Wanted: a spring that keeps a lighter flint on a spinning abrasive wheel inside a clockwork figure. The motor is weak, so the force matters: about 0.15 N with a new flint, and still 0.06 N or more when 3.5 mm has worn away.

Datum is the outer face of a 0.5 mm motor plate. The flint points inward through a window in that plate, 4.3 mm wide. Its brass holder has a flat back, which lies 0.8 mm outside the datum when the flint is new, and a 1.5 mm tail that is spread over your outer face.

The window runs from 2.9 mm beyond the flint's axis to 18.1 mm on the other side. Farther along the same line the plate has two 1.6 mm holes for 1.5 mm rivets, 21.7 and 26.2 mm from the flint. As the flint wears, the spring must sink through the window. 30,000 a year.

A low force that fades slowly over 3.5 mm calls for a long, soft leaf. I use hardened spring strip, 0.1 mm thick, blanked and bent.

The arm is 3.7 mm wide, so it sinks through the 4.3 mm window with 0.3 mm on each side. With 21 mm free its rate is 210,000 × 3.7 × 0.1³ / (4 × 21³) = 0.021 N/mm. It is bent 6.7 mm past its working place, which gives 0.14 N on a new flint and 0.07 N on a spent one. The stress in the arm stays below 500 MPa.

The foot is 8.5 × 4.6 mm, wider than the window, and lies on the plate beyond it. Two rivet holes, 4.5 mm apart, keep it from swinging.

From the foot the leaf steps up at 45 degrees to the holder's back, 0.8 mm higher, and then runs straight. A third 1.6 mm hole takes the holder's tail, and the leaf ends 2.3 mm past it.

CAD program (build123d, mm):

```python
"""Flint spring, drawn as it lies on a new flint. It is not made to this shape: free, its arm is bent toward the wheel until the holder's hole lies 6.7 mm lower than here.

z = 0 is the plate's outer face, and +z points away from the wheel. x starts at the foot's far end, and the flint's axis lies at x = 28.5.
"""

import math
from build123d import *

def polar(length, degrees, start=(0, 0)):
    return start[0] + length * math.cos(math.radians(degrees)), start[1] + length * math.sin(math.radians(degrees))


PLATE = 0.5
PLATE_X = 8
THICK_SHEET = 1.2
SPINDLE_STOP = 2
EMERY_T = 0.5
FLINT_L = 5
FLINT_X = SPINDLE_STOP + THICK_SHEET + EMERY_T
HOLDER_FLOOR = 0.6
LEAF_T, LEAF_W, LEAF_FOOT, LEAF_L, LEAF_STEP, LEAF_BEND = 0.1, 3.7, (8.5, 4.6), 20, 45, 0.5
LEAF_RIVET_HOLE = 1.6
RIVET_AT = (2.3, 6.8)


def strip(steps, thick, width, point=0):
    """Sheet bent along a centre line that leaves the origin toward +x. A number is a straight, (degrees, radius) a bend to the left; point cuts the end's corners."""
    sides = []
    for side in (thick / 2, -thick / 2):
        at, way, edges = (0, side), 0, []
        for step in steps:
            if isinstance(step, tuple):
                turn, hand = step[0], math.copysign(1, step[0])
                radius = step[1] - hand * side
                centre = polar(radius, way + 90 * hand, at)
                arc = [polar(radius, way - 90 * hand + turn * k / 2, centre) for k in range(3)]
                edges.append(Edge.make_three_point_arc(*arc))
                at, way = arc[-1], way + turn
            else:
                edges.append(Edge.make_line(at, at := polar(step, way, at)))
        sides.append((edges, at))
    ends = [Edge.make_line((0, thick / 2), (0, -thick / 2)), Edge.make_line(sides[0][1], sides[1][1])]
    face = Face(Wire([ends[0], *sides[0][0], ends[1], *sides[1][0][::-1]]))
    solid = Solid.extrude(face.moved(Location((0, 0, -width / 2))), (0, 0, width))
    return solid.chamfer(point, None, [e for e in solid.edges() if math.dist(tuple(e.center())[:2], tuple(ends[1].center())[:2]) < 0.01 and abs(e.center().Z) > 0.01]) if point else solid


def developed(steps):
    """The length of such a centre line."""
    return sum(math.radians(abs(step[0])) * step[1] if isinstance(step, tuple) else step for step in steps)


def tab(root, way, toward, steps, thick, width, folded=True, point=0):
    """A tab that leaves root along way and folds toward the given side; straight and as long before it is folded."""
    return strip(steps if folded else [developed(steps)], thick, width, point).moved(Plane(root, x_dir=way, z_dir=Vector(way).cross(Vector(toward))).location)


LEAF_X = FLINT_X + FLINT_L + HOLDER_FLOOR
LEAF_END = 2.3


def leaf_steps():
    """A foot, a step up to the back of the holder, and the arm."""
    rise, step = LEAF_X - PLATE_X - PLATE, math.radians(LEAF_STEP)
    slant = (rise - 2 * LEAF_BEND * (1 - math.cos(step))) / math.sin(step)
    run = slant * math.cos(step) + 2 * LEAF_BEND * math.sin(step)
    return [LEAF_FOOT[0] + 0.5, (LEAF_STEP, LEAF_BEND), slant, (-LEAF_STEP, LEAF_BEND), LEAF_L - 0.5 - run + LEAF_END]


with BuildPart() as leaf:
    add(tab((0, 0, LEAF_T / 2), (1, 0, 0), (0, 0, 1), leaf_steps(), LEAF_T, LEAF_W))
    Box(*LEAF_FOOT, LEAF_T, align=(Align.MIN, Align.CENTER, Align.MIN))
    with Locations(*((x, 0) for x in (*RIVET_AT, LEAF_FOOT[0] + LEAF_L))):
        Hole(LEAF_RIVET_HOLE / 2)

result = leaf.part
```
